Plastic walls, 44 mm thick, are held to their neighbours by pairs of M8 screws that run in from the wall's edge. Each pair needs a metal anchorage in a blind cross hole, 12 mm in diameter and 37 deep, drilled from the wall's inner face. The screws cross that hole 9 and 30 mm below the face, through 9 mm clearance holes. They are tightened to 2.5 N·m, and the worst outside pull on a pair is 3.6 kN. The fitter can see only the mouth of the hole, and the anchorage must not turn or drop out before the screws are in. It lives in sea water; 96 are needed a year.

A round nut that fills the hole spreads both screws' pull on the plastic. It is turned from 316 bar, 37 mm long, and cross-tapped M8 in a jig at 9 and 30 mm from its outer end. The thread runs through the full diameter, about 12 mm, or 1.5 times the screw.

The body is 11.85 mm, so it slides in. The last 4 mm at the mouth are 12.08 mm, a light press fit that keeps the nut from turning or falling out. A 2 mm slot across the visible end lies parallel to the threads, so the fitter can see their direction and correct it with a screwdriver.

Tightening loads each screw with about 2.5 N·m / (0.2 × 8 mm) = 1.6 kN, a pair with 3.1 kN. The plastic is much softer than the screws, so most of the outside pull comes on top. The plastic bears the nut between the screw holes: at most (3,600 + 3,100) N / ((37 − 18) × 11.85 mm²) = 30 MPa, under half the yield stress of the walls' acetal, about 65 MPa.

The part in OpenSCAD (millimetres):

```openscad
// Barrel nut. Takes a pair of frame screws; the slot shows how its threads lie, and the band keeps them so.

$fn = 96;

POCKET_TO = 156;
SCREW_RADIALS = [165, 186];
SCREW_D = 8;
BARREL_D = 12;
BARREL_L = 37;
BARREL_PLAY = 0.15;
BARREL_SLOT = 2;
BARREL_SLOT_DEEP = 1.5;
BARREL_BAND = 4;
BARREL_TIGHT = 0.08;  // a press fit at the slotted end
eps = 0.01;

// Revolves an outline of [diameter, z].
module turned(outline) {
    rotate_extrude()
        polygon([for (p = outline) [p[0] / 2, p[1]]]);
}

module barrel_bores() {
    for (r = SCREW_RADIALS)
        translate([0, -BARREL_D / 2, r - POCKET_TO])
            rotate([-90, 0, 0])
                cylinder(d = SCREW_D, h = BARREL_D);
}

body = BARREL_D - BARREL_PLAY;
band = BARREL_D + BARREL_TIGHT;

difference() {
    turned([
        [0, 0],
        [band - 1, 0],
        [band, 0.5],
        [band, BARREL_BAND],
        [body, BARREL_BAND + 0.5],
        [body, BARREL_L - 0.5],
        [body - 1, BARREL_L],
        [0, BARREL_L]
    ]);
    translate([-BARREL_SLOT / 2, -BARREL_D, -eps])
        cube([BARREL_SLOT, 2 * BARREL_D, BARREL_SLOT_DEEP + eps]);
    barrel_bores();
}
```
